When a slope mower gets stuck, it is winched out backwards by two hitch plates on its rear rail. This is one of them.

- The rail is a 38 mm round tube across the machine; its axis is the datum. The plate stands upright, along the machine, and is welded to the rail.
- Provide one pull point above the rail and one below, each for a 16 mm shackle pin, with 35 mm free between hole and rail for the bow.
- Each plate takes 1.5 kN, up to 30° off to the side.
- A 30 mm tube is welded to the inner face, running down from the rail and leaning 8° forward.
- A 12 mm guard bar meets the outer face 6 mm ahead of the datum and 73 mm below it.
- Make 600 a year, for outdoor use.

Straight pulls hardly load a plate; the sideways part sets its thickness. The lower hole is 84 mm below the rail's surface, and 750 N there gives 63 N m. Across about 60 mm of plate at the rail, 6 mm thickness gives 175 MPa. At 4 mm it would be 394 MPa, over the 355 MPa of the steel, and I don't want to rely on the tube behind it.

The outline is laser-cut from flat S355 with no bends. A half-round notch seats on the rail. The 18 mm pull holes lie 60 mm above the datum and 103 mm below it, each 24 to 26 mm behind. Some 14 mm of plate remains behind the upper hole. The plate's front edge slopes with the tube.

Two 7 mm holes and a waved rear edge complete the profile.

The part in CadQuery (millimetres):

```python
"""Rear bracket. The hitch plate, notched for the rear rail, whose axis lies along y at x = 600, z = 345. +x is rearward and +z is up."""

import math
import cadquery as cq

TUBE_D = 38
RAIL_Z = 345
REAR_X = 600
HITCH_T = 6


def outline(plane, points):
    """A closed wire through (u, v) or (u, v, corner radius)."""
    corners = [cq.Vector(p[0], p[1]) for p in points]
    stations = []
    for k, (at, p) in enumerate(zip(corners, points)):
        if len(p) < 3:
            stations.append([(at.x, at.y)])
            continue
        r = p[2]
        back = (corners[k - 1] - at).normalized()
        ahead = (corners[(k + 1) % len(corners)] - at).normalized()
        half = math.acos(back.dot(ahead)) / 2
        reach = r / math.tan(half)
        arc = [at + back * reach, at + (back + ahead).normalized() * (r / math.sin(half) - r), at + ahead * reach]
        stations.append([(v.x, v.y) for v in arc])
    sketch = cq.Workplane(plane).moveTo(*stations[0][-1])
    for here in stations[1:] + stations[:1]:
        sketch = sketch.lineTo(*here[0])
        if len(here) == 3:
            sketch = sketch.threePointArc(here[1], here[2])
    return sketch.close()


result = (
    outline("XZ", [(590, 435, 5), (650, 432, 22), (648, 367, 3), (656, 364, 2), (656, 272, 3), (645, 263, 4), (652, 242, 15), (645, 215, 4),
                   (656, 205, 3), (656, 188, 4), (568, 188, 5), (594, 322), (REAR_X, RAIL_Z), (REAR_X, 380, 20)])
    .extrude(HITCH_T / 2, both=True)
    .pushPoints([(REAR_X, RAIL_Z)]).circle((TUBE_D + 0.2) / 2).cutThruAll()
    .pushPoints([(626, 405), (624, 242)]).circle(18 / 2).cutThruAll()
    .pushPoints([(627, 379), (625, 217)]).circle(7 / 2).cutThruAll()
)
```
